- Latches a wafer pod's door to its dome. A cam slides the plate out 9 mm, then lifts its tail, rocking it 3.3° so that its outer ends press down on the dome's ledges.
- Latched positions in mm: y outward from the cam's axis, z up from the door's underside.
- Cam: radius 39, top z 6.5. Its ramp lifts the tail at y 29, to z 11.5. A headed 3 mm roller hangs from the plate at y 32.
- Door: deck z 15.5; rails z 6.3 at x ±64.5, y 97 to 115, and z 4 at x ±5.5, y 40 to 54; fences at x ±11.3 (y 48.5 to 57.5) and ±76 (y 112 to 124). Between the rim's windows, stay within y 113.5.
- Windows: x ±64.5, 24 wide, z 7 to 12.5. Released, nothing may pass y 135.3.
- Dome: pockets 10 wide at x ±57.25 and ±71.75; ledges z 7.5, from y 136.
- Load: door, cassette, seal and hold-down, 77 N over four windows, so 19 N each, with a factor of three.
- No grease. 10,000 a year.

The plate is a lever. It rocks on knuckles under the deck at y = 111, 82 mm from the ramp and at most 30.4 mm from the load on the ledges. The ramp therefore carries only 38 x 30.4/82 = 14 N.

Each finger forks into two 8 mm prongs for the 10 mm pockets. Their tips reach y = 143 and draw back to 134, inside the door's edge.

The tongue passes over the ramp at z = 12.4. The step down to the web stands at y = 50, so it still clears the cam by about 2 mm when drawn in.

The tail is lifted in the middle while the fingers sit 64.5 mm to each side, so the plate tends to twist. A closed 2.8 mm web with a rib all round and zigzag ribs resists that. The ribs end at y = 124, and only the web goes through the windows. Where the ribs end, the stress is 19 x 17.4/(22.5 x 2.8²/6) = 11 MPa, or 34 MPa at three times the load.

Glass-filled PBT adds stiffness. It is injection moulded, with a parting that follows the stepped underside.

The model, in CadQuery:

```python
"""Latch plate. The +y plate, latched: a ribbed lever whose knuckles carry the door"""

from math import hypot
import cadquery as cq

DRAFT, FINE_DRAFT = 1, 0.6
PLAY = 0.3  # between moulded pieces that run
LATCH_X, PRONG_PITCH = 64.5, 14.5
LEDGE_Z = 7.5
DECK_Z = 15.5
CAM_Z = 3.5
CAM_T = 3
TRACK_R = 32
TRACK_W = 3.4
LIFT = 5
RAMP_T = 2.5
EYE_D = 6
EYE_BORE = 3.2
CAM_TOP, RAMP_R = CAM_Z + CAM_T, TRACK_R - (TRACK_W + RAMP_T) / 2 - 0.1
LATCH_T, LATCH_RIB, TAIL_W, FINGER_L = 2.8, 2.4, 22, 36
PRONG_W, PRONG_L, PRONG_TIP_Y, PRONG_NOSE = 8, 9.5, 143, 0.8
FINGER_W = PRONG_PITCH + PRONG_W
LATCH_TOP = DECK_Z - PLAY
TONGUE_Y, RISER_Y, TAIL_Y, FULCRUM_Y, FINGER_RIB_Y = 38, 50, 67, 111, 124
KNUCKLE_R, KEEL_Z, BEAD_R, TONGUE_Z = 1.1, 6.5, 1.5, LATCH_TOP - LATCH_T
ZIGZAG_KNEE, FINGER_RIBS = (33, 82), [(56, 97), (72, 107)]  # the ribs: x, and y where they begin


def mirrored(half):
    """A plan from the corners of its +x half."""
    return half + [(-x, y) for x, y in reversed(half) if x]


def rounded(corners, radius):
    """A polygon with all its corners rounded."""
    return cq.Sketch().polygon(corners + corners[:1]).vertices().fillet(radius)


def line(p, q, shift):
    """Slope and intercept of the line through p and q, moved squarely towards +y by shift."""
    slope = (q[1] - p[1]) / (q[0] - p[0])
    return slope, p[1] - slope * p[0] + shift * hypot(1, slope)


def at(a, x):
    """The point of a line at x."""
    return x, a[0] * x + a[1]


def meet(a, b):
    """The point where two lines cross."""
    return at(a, (b[1] - a[1]) / (a[0] - b[0]))


def latch_underside():
    """Along a latch plate: the tongue, the step down to the web, and the prongs' bevelled noses."""
    return [
        (0, TONGUE_Z),
        (RISER_Y + 0.1, TONGUE_Z),
        (RISER_Y + 0.4, LEDGE_Z),
        (PRONG_TIP_Y - 2 * PRONG_NOSE, LEDGE_Z),
        (PRONG_TIP_Y, LEDGE_Z + PRONG_NOSE),
    ]


outer, web_top, bar = LATCH_X + FINGER_W / 2, LEDGE_Z + LATCH_T, LATCH_RIB / 2
frame = [(TAIL_W / 2, RISER_Y), (TAIL_W / 2, TAIL_Y), (outer - 1, FULCRUM_Y - 4), (outer - 1, FULCRUM_Y + bar)]

# forked fingers
plate = (
    cq.Workplane("XY", origin=(0, 0, LEDGE_Z))
    .pushPoints([(x, PRONG_TIP_Y - FINGER_L / 2) for x in (-LATCH_X, LATCH_X)])
    .placeSketch(cq.Sketch().rect(FINGER_W, FINGER_L).vertices().fillet(1.5))
    .extrude(LATCH_T, taper=FINE_DRAFT)
)
forks = (
    cq.Workplane("XY", origin=(0, 0, web_top))
    .pushPoints([(x, PRONG_TIP_Y) for x in (-LATCH_X, LATCH_X)])
    .placeSketch(cq.Sketch().rect(PRONG_PITCH - PRONG_W, 2 * PRONG_L).vertices().fillet(1.5))
    .extrude(-LATCH_T, taper=FINE_DRAFT)
)
plate = plate.cut(forks)

# A closed web with a rib all round, a zigzag rib on each side against twisting, and two ribs that run out on each finger
plate = plate.union(
    cq.Workplane("XY", origin=(0, 0, LEDGE_Z))
    .polyline(mirrored(frame))
    .close()
    .extrude(LATCH_TOP - LEDGE_Z, taper=FINE_DRAFT)
)

zigzag = [(TAIL_W / 2 - bar, FULCRUM_Y), ZIGZAG_KNEE, (FINGER_RIBS[0][0], FULCRUM_Y)]
edge = line(frame[1], frame[2], LATCH_RIB)
rim = (0, FULCRUM_Y - bar)
down_low, down_high = [line(zigzag[0], zigzag[1], side) for side in (-bar, bar)]
up_low, up_high = [line(zigzag[1], zigzag[2], side) for side in (-bar, bar)]
bay_x, bay_end = TAIL_W / 2, outer - 1 - LATCH_RIB

middle_bay = mirrored([(TAIL_W / 2 - LATCH_RIB, RISER_Y + LATCH_RIB), (TAIL_W / 2 - LATCH_RIB, FULCRUM_Y - bar)])
side_bays = [
    [at(edge, bay_x), meet(edge, down_low), at(down_low, bay_x)],
    [meet(down_high, up_high), meet(up_high, rim), meet(rim, down_high)],
    [meet(edge, up_low), at(edge, bay_end), at(rim, bay_end), meet(up_low, rim)],
]
for bay in [middle_bay] + side_bays:
    pocket = (
        cq.Workplane("XY", origin=(0, 0, LATCH_TOP))
        .placeSketch(rounded(bay, 0.8))
        .extrude(web_top - LATCH_TOP, taper=FINE_DRAFT)
    )
    plate = plate.cut(pocket)
    if bay is not middle_bay:
        plate = plate.cut(pocket.mirror("YZ"))

for x, start in FINGER_RIBS:
    plate = plate.union(
        cq.Workplane("XY", origin=(0, 0, web_top))
        .pushPoints([(-x, (start + FINGER_RIB_Y) / 2), (x, (start + FINGER_RIB_Y) / 2)])
        .rect(LATCH_RIB, FINGER_RIB_Y - start)
        .extrude(LATCH_TOP - web_top, taper=FINE_DRAFT)
    )

for profile in (
    [(FULCRUM_Y + LATCH_RIB, LATCH_TOP), (FINGER_RIB_Y, web_top + 0.5), (FINGER_RIB_Y, LATCH_TOP)],
    latch_underside() + [(PRONG_TIP_Y, 0), (0, 0)],
):
    plate = plate.cut(cq.Workplane("YZ").polyline(profile).close().extrude(outer, both=True))

# It rocks on a knuckle under the deck, and slides on a keel
for z in (DECK_Z - KNUCKLE_R, KEEL_Z + KNUCKLE_R):
    for x in (-LATCH_X, LATCH_X):
        plate = plate.union(
            cq.Workplane("YZ", origin=(x, FULCRUM_Y, z))
            .circle(KNUCKLE_R)
            .extrude((FINGER_W - 4) / 2, both=True)
        )

# The raised tongue has an eye for the roller, and a bead that rides on the ramp
tongue = (
    cq.Workplane("XY", origin=(0, 0, TONGUE_Z))
    .polyline(
        mirrored([(BEAD_R + 0.1, RAMP_R - RAMP_T / 2), (EYE_D / 2 - 0.3, TONGUE_Y), (TAIL_W / 2 - 0.5, RISER_Y + bar)])
    )
    .close()
    .extrude(LATCH_T, taper=FINE_DRAFT)
)
bead = (
    cq.Workplane("XZ", origin=(0, RAMP_R, CAM_TOP + LIFT + BEAD_R))
    .circle(BEAD_R)
    .extrude((RAMP_T - 0.2) / 2, both=True)
)
eye = cq.Workplane("XY", origin=(0, TRACK_R, TONGUE_Z)).circle(EYE_D / 2).extrude(LATCH_T, taper=DRAFT)
bore = cq.Workplane("XY", origin=(0, TRACK_R, TONGUE_Z)).circle(EYE_BORE / 2).extrude(LATCH_T)
plate = plate.union(tongue).union(bead).union(eye).cut(bore)

result = plate
```
